Where a slide's table ends, its sealing band must be laid back onto the frame. This part does that at each end of the table. x runs outward from the table's end face, z from the mounting plane.

- Band: stainless, 32 x 0.1 mm, greased. It leaves the table at 11° and should lie flat on the frame at z = 46.8 from x = 19.6 on. Bending stress 250 MPa at most; no sharp edge may touch it.
- Table end: 60 mm wide, M3 threads 6.3 mm deep at y ±23.5, z 54.
- A loose cover plate, 36.6 mm wide, at z 57.9 to 58.7, must be kept from sliding out of the table.
- Room: the load's plane at z = 60; at the end of travel, fixed parts from x = 22.2 on.
- Speed 1,000 mm/s; chips lie on the band.
- 10,000 a year.

The band may rub here at 1,000 mm/s, so the holder is moulded in plain acetal, with no filler to scratch the steel.

- It is a hood 22 mm long and 60 mm wide with 2 mm walls, from z = 48 to 59.6. The edge of its roof blocks the way out for the cover plate.
- Inside, four ribs 1.2 mm thick form a shoe with an underside of R45. That bends the band to 200,000 x 0.1 / 90 = 222 MPa. The shoe keeps 0.4 mm above the band's path and touches only where the band rises; its ends are rounded.
- At the nose a wiper as wide as the band, also 0.4 mm above it, pushes off larger chips.
- Two long M3 screws run through the hood into the table, with their heads sunk 2.4 mm into the nose, where room is short.
- Tunnel and ears open downward for the core. One slide in the mould forms both screw holes.

CAD program (build123d, mm):

```python
"""Band holder."""

import math
from build123d import *

CLEAR = {3: 3.4, 4: 4.5, 6: 6.6}  # ISO 273 clearance holes
TOP_Z = 46.8
TABLE_L = 80
TABLE_W = 60
CHANNEL_W = 35
RAMP_W = 34
RAMP_ANGLE = 11
HOLDER_L, HOLDER_Z, HOLDER_TOP, HOLDER_NOSE, HOLDER_WALL = 22, 48, 59.6, 57, 2
HOLDER_SCREWS, HOLDER_SINK = [(-23.5, 54), (23.5, 54)], 2.4
SHOE_X, SHOE_RIB, SHOE_RIBS, SHOE_PITCH = 11, 1.2, 4, 9  # ribs in the holder that lead the band round its foot curve
BAND_W, BAND_T, SHOE_GAP = 32, 0.1, 0.4  # hard-rolled strip, 222 MPa on the curve of the shoe
HUMP_Z, HUMP_R, FOOT_R = 56.6, 50, 45  # its way through the table
SINK_D = 6  # for the head of an M3 pan-head screw, 5.6 across and 2.4 high; a cap screw's head, 3 high, would stand out of the nose


def outline(corners):
    """A face from corners (u, v) or (u, v, radius), given counter-clockwise."""
    with BuildSketch() as face:
        Polygon(*[c[:2] for c in corners], align=None)
        for u, v, *radius in corners:
            if radius:
                fillet(face.vertices().sort_by_distance((u, v, 0))[0], radius[0])
    return face.sketch


def disc(y, z, d, play=0):
    """A circle, or a slot that is longer by play along y."""
    with BuildSketch() as face, Locations((y, z)):
        SlotOverall(d + play, d) if play else Circle(d / 2)
    return face.sketch


def along_x(section, start, end, draft=0):
    """A section in y and z, extruded from x = start to x = end and narrowing by the draft."""
    with BuildPart() as prism:
        extrude(Plane.YZ.offset(start) * section, amount=abs(end - start), dir=(end - start, 0, 0), taper=draft)
    return prism.part


def holder_room():
    """The tunnel for the band and the two cored ears, open downward."""
    nose, roof = HOLDER_L - HOLDER_WALL, HOLDER_TOP - HOLDER_WALL
    with BuildPart() as room:
        with BuildSketch(Plane.XY.offset(TOP_Z)), Locations((nose, 0)):
            RectangleRounded(nose + 4, RAMP_W, 1, align=(Align.MAX, Align.CENTER))
        extrude(amount=roof - TOP_Z, taper=3)
        with BuildSketch(Plane.XZ):
            Polygon((HOLDER_WALL, roof), (HOLDER_L, HOLDER_NOSE - HOLDER_WALL), (HOLDER_L, roof), align=None)
        extrude(amount=RAMP_W, both=True, mode=Mode.SUBTRACT)
        with BuildSketch(Plane.XY.offset(TOP_Z)), Locations(*[(HOLDER_WALL, y) for y, z in HOLDER_SCREWS]):
            RectangleRounded(nose - HOLDER_SINK - HOLDER_WALL, 9, 1, align=(Align.MIN, Align.CENTER))
        extrude(amount=roof - TOP_Z, taper=1)
    return room.part


def holder_screw_room():
    seat = HOLDER_L - HOLDER_SINK
    with BuildPart() as room:
        for y, z in HOLDER_SCREWS:
            add(along_x(disc(y, z, SINK_D + 0.4), HOLDER_L, seat, 2))
            add(along_x(disc(y, z, CLEAR[3] + 0.2), seat, 0, 0.5))
    return room.part


def holder_shoe():
    """Ribs and a wiper, whose underside is the foot curve of the band and runs out in a radius at each end."""
    foot, sole, front, roof = BAND_FOOT - TABLE_L / 2, TOP_Z + BAND_T + SHOE_GAP, HOLDER_L - 0.3, HOLDER_NOSE - HOLDER_WALL / 2
    with BuildSketch(Plane.XZ) as side:
        Polygon((SHOE_X, TOP_Z), (front, TOP_Z), (front + 0.2, roof), (SHOE_X - 1, roof + 1), align=None)
        with Locations((foot, sole + FOOT_R)):
            Circle(FOOT_R, mode=Mode.INTERSECT)
        fillet(side.vertices().sort_by(Axis.Y)[:2], 0.8)
    with BuildPart() as shoe:
        with BuildSketch(Plane.XY.offset(TOP_Z)):
            with GridLocations(0, SHOE_PITCH, 1, SHOE_RIBS):
                Rectangle(2 * HOLDER_L - 1, SHOE_RIB)
            with Locations((HOLDER_L, 0)):
                Rectangle(2 * HOLDER_WALL - 0.6, BAND_W)
        extrude(amount=HOLDER_TOP - TOP_Z, taper=-0.7)
        extrude(side.sketch, amount=RAMP_W, both=True, mode=Mode.INTERSECT)
    return shoe.part


SLOPE = math.radians(RAMP_ANGLE)
BAND_RAMP = (HUMP_Z - TOP_Z - (HUMP_R + FOOT_R) * (1 - math.cos(SLOPE))) / math.sin(SLOPE)
BAND_FOOT = (HUMP_R + FOOT_R) * math.sin(SLOPE) + BAND_RAMP * math.cos(SLOPE)

side = TABLE_W / 2
with BuildPart() as holder:
    for z, draft in ((HOLDER_Z, 0), (HOLDER_TOP, 0.12)):
        with BuildSketch(Plane.XY.offset(z)):
            add(outline([(draft, draft - side), (HOLDER_L - draft, draft - side, 3 - draft), (HOLDER_L - draft, side - draft, 3 - draft), (draft, side - draft)]))
    loft(ruled=True)
    fillet(holder.edges().group_by(Axis.Z)[-1].sort_by(Axis.X)[1:], 1.2)
    with BuildSketch(Plane.XZ):  # the middle falls toward the nose
        Polygon((HOLDER_WALL, HOLDER_TOP), (HOLDER_L, HOLDER_NOSE), (HOLDER_L, HOLDER_TOP), align=None)
    extrude(amount=CHANNEL_W / 2, both=True, mode=Mode.SUBTRACT)
    add(holder_room(), mode=Mode.SUBTRACT)
    add(holder_shoe())
    add(holder_screw_room(), mode=Mode.SUBTRACT)

result = holder.part
```
